Four of these set the gap between the lowest plate of a solenoid stack and the plate that carries the solenoids.

- Gap between the plates: 14 mm.
- From above, a round pilot of 4.97 mm diameter comes 3 mm through the upper plate. It belongs to a pillar with an M3 thread in its middle, and must be centred by this piece.
- From below, an M3 × 20 screw with a 5.7 mm head passes the lower plate, 1.5 mm thick aluminium, and ends in the pillar's thread. It is tightened to 1 N m.
- The stack is built from the bottom: the lower plate must already hold together with its screws before any pillar is there.
- The lower plate must not dish under the screw's head.
- A spanner must be able to hold the piece.
- 240 a year, used indoors.

Each end has a different neighbour, so the two ends differ. I turn the spacer from brass hexagon bar, 8 mm across flats and 14 mm long; the flats take the spanner.

The upper end has a socket of 5 mm diameter and 5 mm depth. The 4.97 mm pilot enters by 3 mm and can't touch the bottom. Below the socket the bore is tapped M3, so the spacer acts as a nut and holds the lower plate until the pillar arrives.

The lower end is plain but for a small lead-in. A socket there, opened to 5.6 mm at its mouth, would leave the plate unsupported under almost the whole 5.7 mm head.

At 1 N m the screw pulls about 1,670 N. The weakest section, round the socket's mouth, has 30.8 mm², so it sees at most 54 MPa, which is low for this brass.

The model, in CadQuery:

```python
"""Lower spacer. Its lower end is plain, and backs the rest plate right over the screw's head."""

import math

import cadquery as cq

CLEAR = {2: 2.4, 3: 3.4, 4: 4.5}  # clearance holes
PILLAR_AF = 8
PILOT_BORE = 5
PILOT_LEAD = 0.3
SPACER_L = 14
SPACER_SOCKET = 5


def hexagon(across_flats):
    return cq.Workplane("XY").polygon(6, across_flats / math.cos(math.radians(30)))


spacer = (
    hexagon(PILLAR_AF)
    .extrude(SPACER_L)
    .faces("<Z")
    .workplane(origin=(0, 0, 0))
    .cskHole(3, CLEAR[3], 90, depth=SPACER_L)
    .faces(">Z")
    .workplane(origin=(0, 0, SPACER_L))
    .cskHole(PILOT_BORE, PILOT_BORE + 2 * PILOT_LEAD, 90, depth=SPACER_SOCKET)
)

result = spacer
```
